- Pushes a lifting fork out of its slot and pulls it home.
- Datum: fork centreline x = 0, vehicle front y = 0, hall floor z = 0.
- Tracks: top z 27, x ±89 to ±102. Four 35 x 12 rollers on M10 studs run there at y 28 and 112.
- Guide faces at x ±88, z 62.3 to 85.3, for four flat-lying 35 mm rollers, y 25 and 119, on eccentric M10 studs whose threads stand 0.8 further back.
- Gear motor, 160 long, lying across: pilot 40, four M5 on a 37 square. Its pinion, x -88 to -100, turns at y 70, z 47.3; 2.1 kN peak.
- Fork: 8 mm pins at y 152, z 52, in rails with outer faces at x ±81.5. It moves 12 up and 15 down.
- The fork's lift motor, 60 square, top z 70, begins at y 140, with a round cap of 54 ahead of it to y 118; leads rise behind y 134.
- On top: a drive (M4 at x ±40, y 125) and a terminal box (x 27 and 51, y 98).
- 300 a year.

The carriage has to straddle a 160 mm motor between two tracks, so it is a channel open below: 4 mm S235, laser-cut and bent, 172 wide and 164 clear inside, from y 12 to 172. The rollers' studs sit straight in its flanges.

The flat-lying rollers reach past the flanges to the guide faces, so each looks out through a window, 32 long, that runs up into the bend. The front two run out through the sheet's front edge, which leaves them 29 long. Motor and shaft together are longer than the clear width. The pilot hole in the left flange is therefore a keyhole, open at the bottom: the shaft comes up from below, then the pilot slides in. The motor's screws are countersunk to clear the guide face, 2 mm away.

Upright slots, 8.3 wide, give the fork's pins their 27 of travel. At peak each takes 1.05 kN on 8 x 4 mm, or 33 MPa. The roof is notched from y 134, 104 wide, so the lift motor can rise and leads can pass.

The model, in FreeCAD:

```python
"""Left carriage. side: where its pinion lies."""

import math
import FreeCAD as App
import Part
from FreeCAD import Vector

WALL = 4
PLATE = 5
FLOOR_Z = 22
FLOOR_TOP = FLOOR_Z + PLATE
RISE = 12
DIP = 15
CARRIAGE_HALF, CARRIAGE_YS, CARRIAGE_Z, CARRIAGE_TOP = 86, (12, 172), 17, 86  # it never enters the pallet
ROLLER_D = 35
ROLLER_YS = (28, 112)
STUD_HOLE = 10.2
ROLLER_Z = FLOOR_TOP + ROLLER_D / 2
BAR_X = 88
BAR_Z = FLOOR_TOP + ROLLER_D + 0.3
SIDE_ROLLER_YS, SIDE_PLAY, ECCENTRIC, SIDE_WINDOW = (25, 119), 0.2, 0.8, (32, 57, 55)  # the window's length, its sill, and the angle at which it ends in the bend
SIDE_ROLLER_X = BAR_X - SIDE_PLAY - ROLLER_D / 2
MODULE = 1.5
PINION_TEETH = 22
PINION_R = MODULE * PINION_TEETH / 2
PINION_Y, PINION_Z = 70, BAR_Z + MODULE - PINION_R
SERVO_PILOT = 40
SERVO_PITCH = 37
FLOAT_PIN_D = 8
FLOAT_PLAY = 0.3
FLOAT_PIN_Y, FLOAT_PIN_Z = 152, 52  # one pair, close behind the rollers: the fork pitches on it, and puts no moment on the carriage
ROOF_NOTCH = (52, 134)
FORK_DRIVE_SCREWS = [(-40, 125), (40, 125)]
JUNCTION_SCREWS = [(27, 98), (51, 98)]
CLEAR = {3: 3.4, 4: 4.5, 5: 5.5, 6: 6.6, 8: 9, 10: 11}
PX = Vector(1, 0, 0)
PY = Vector(0, 1, 0)
PZ = Vector(0, 0, 1)


def rounded(box, radius, centres):
    """A box with the edges rounded whose middles are at centres."""
    edges = [e for e in box.Edges if any(e.CenterOfMass.distanceToPoint(c) < 1e-4 for c in centres)]
    return box.makeFillet(radius, edges)


def arch(half, top, radius):
    """A block as long as the carriage, with its two upper edges rounded."""
    y0, y1 = CARRIAGE_YS
    box = Part.makeBox(2 * half, y1 - y0, top - CARRIAGE_Z, Vector(-half, y0, CARRIAGE_Z))
    return rounded(box, radius, [Vector(s * half, (y0 + y1) / 2, top) for s in (-1, 1)])


def slot(y, z0, z1, d):
    """An upright slot through both flanges, between two centres."""
    x, r = -CARRIAGE_HALF, d / 2
    a, b = Vector(x, y + r, z0), Vector(x, y + r, z1)
    c, e = Vector(x, y - r, z1), Vector(x, y - r, z0)
    wire = Part.Wire([
        Part.LineSegment(a, b).toShape(),
        Part.Arc(b, Vector(x, y, z1 + r), c).toShape(),
        Part.LineSegment(c, e).toShape(),
        Part.Arc(e, Vector(x, y, z0 - r), a).toShape(),
    ])
    return Part.Face(wire).extrude(PX * (2 * CARRIAGE_HALF))


def drill(points, out, d, depth):
    """Plain holes, or threads at their major diameter, from a face that looks along out."""
    return [Part.makeCylinder(d / 2, depth, p, out * -1) for p in points]


def sink(points, out, d, depth):
    """Clearance holes, countersunk for ISO 10642."""
    head, hole = 2.24 * d, CLEAR[d]
    cones = [Part.makeCone(head / 2, hole / 2, (head - hole) / 2, p, out * -1) for p in points]
    return cones + drill(points, out, hole, depth)


def square(pitch, u=0, v=0):
    return [(u + a * pitch / 2, v + b * pitch / 2) for a in (-1, 1) for b in (-1, 1)]


side = -1

opening, sill, angle = SIDE_WINDOW
knee = Vector(CARRIAGE_HALF - 2 * WALL, 0, CARRIAGE_TOP - 2 * WALL)
lintel = knee + Vector(math.cos(math.radians(angle)), 0, math.sin(math.radians(angle))) * (4 * WALL)

carriage = arch(CARRIAGE_HALF, CARRIAGE_TOP, 2 * WALL).cut(arch(CARRIAGE_HALF - WALL, CARRIAGE_TOP - WALL, WALL))

cuts = drill([Vector(CARRIAGE_HALF, v, ROLLER_Z) for v in ROLLER_YS], PX, STUD_HOLE, 2 * CARRIAGE_HALF)
cuts.append(slot(FLOAT_PIN_Y, FLOAT_PIN_Z - DIP, FLOAT_PIN_Z + RISE, FLOAT_PIN_D + FLOAT_PLAY))
carriage = carriage.cut(cuts)

# the side rollers look out through the flanges
windows = []
for v in SIDE_ROLLER_YS:
    for s in (-1, 1):
        corners = [(knee.x, sill), (knee.x, knee.z), (lintel.x, lintel.z), (lintel.x, sill), (knee.x, sill)]
        wire = Part.makePolygon([Vector(s * x, v - opening / 2, z) for x, z in corners])
        windows.append(Part.Face(wire).extrude(PY * opening))
carriage = carriage.cut(windows)

# keyhole: the gearbox's shaft comes up from below, then its pilot goes in
pilot = Part.makeCylinder(SERVO_PILOT / 2 + 0.1, CARRIAGE_HALF, Vector(0, PINION_Y, PINION_Z), PX * side)
shaft = Part.makeBox(CARRIAGE_HALF, 18, PINION_Z, Vector(min(0, side * CARRIAGE_HALF), PINION_Y - 9, 0))
carriage = carriage.cut(pilot).cut(shaft)
carriage = carriage.cut(sink([Vector(side * CARRIAGE_HALF, u, v) for u, v in square(SERVO_PITCH, PINION_Y, PINION_Z)], PX * side, 5, WALL))

# the lift motor rises into this notch, and the leads come up through it
half, front = ROOF_NOTCH
notch = Part.makeBox(2 * half, 2 * CARRIAGE_YS[1] - front, WALL, Vector(-half, front, CARRIAGE_TOP - WALL))
notch = rounded(notch, 5, [Vector(s * half, front, CARRIAGE_TOP - WALL / 2) for s in (-1, 1)])
carriage = carriage.cut(notch)

holes = drill([Vector(s * SIDE_ROLLER_X, v + ECCENTRIC, CARRIAGE_TOP) for s in (-1, 1) for v in SIDE_ROLLER_YS], PZ, STUD_HOLE, WALL)
holes += drill([Vector(u, v, CARRIAGE_TOP) for u, v in JUNCTION_SCREWS + FORK_DRIVE_SCREWS], PZ, 4, WALL)
carriage = carriage.cut(holes)

result = carriage.removeSplitter()
Part.show(result)
```
